On each side of a mobile robot a locking gas strut holds the wheel suspension still while the arm works. The strut's upper eye needs an anchor on the steel deck. Measure z up from the deck's top and y inward from the side wall's inner face.

- Deck and wall are mild steel; the anchor may join both. Behind the anchor the wall ends at z = 75 mm, where a window begins.
- Eye: centre at y = 43, z = 110 mm; 23.4 mm wide, with its bore along y.
- Pin: shoulder 12 mm across and 25 mm long, then an M10 thread 16 mm long. The shoulder seats on the anchor.
- The strut passes through a deck opening that starts at y = 30.5 mm.
- Load: 1100 N along the strut when locked, 150 N when driving.
- The eye swings about 2° each way.
- Needed: 600 a year.

A length of 30 mm square mild steel bar does this job with three operations: saw, drill and tap. It welds to the deck, and to the wall over the 75 mm below the window. Its depth brings the pin's seat to y = 30 mm, which leaves 1.3 mm beside the eye and 0.5 mm to the deck opening.

The bar is 125 mm long, so 15 mm of steel stands above the pin's axis. The M10 thread is 20 mm deep for a 16 mm screw, and the drilled hole stops inside the bar.

The strut pushes 28 mm off the bar's middle. Without any help from the wall, the foot sees 1100 × 28 / 4500 = 7 MPa in bending and about 1 MPa in direct load. The section is therefore set by the seat's position and not by strength.

The model, in CadQuery:

```python
"""Strut post. The origin is the middle of its foot, with z up and y toward the wall: the brief's y is 15 - y here."""

import cadquery as cq

POST = 30
PLATE_Z = 155
PLATE_T = 5
DECK = PLATE_Z + PLATE_T
STRUT_Z = 70
STRUT_L = 200
STRUT_PIN = (12, 25, 10, 16)
STRUT_POST_H = STRUT_Z + STRUT_L + POST / 2 - DECK
PITCH = {2.5: 0.45, 3: 0.5, 4: 0.7, 5: 0.8, 6: 1, 8: 1.25, 10: 1.5, 12: 1.75}

# strut pin: a tapped hole from the front face, with its pilot drilled deeper
d = STRUT_PIN[2]
depth = 20
pitch = PITCH[d]
pilot = d - pitch
drilled = depth + 2.5 * pitch

mouth = cq.Workplane("XZ", origin=(0, -POST / 2, STRUT_POST_H - POST / 2))

post = (
    cq.Workplane("XY")
    .box(POST, POST, STRUT_POST_H, centered=(True, True, False))
    .cut(mouth.circle(d / 2).extrude(-depth, combine=False))
    .cut(mouth.circle(pilot / 2).extrude(-drilled, combine=False))
)

result = post
```
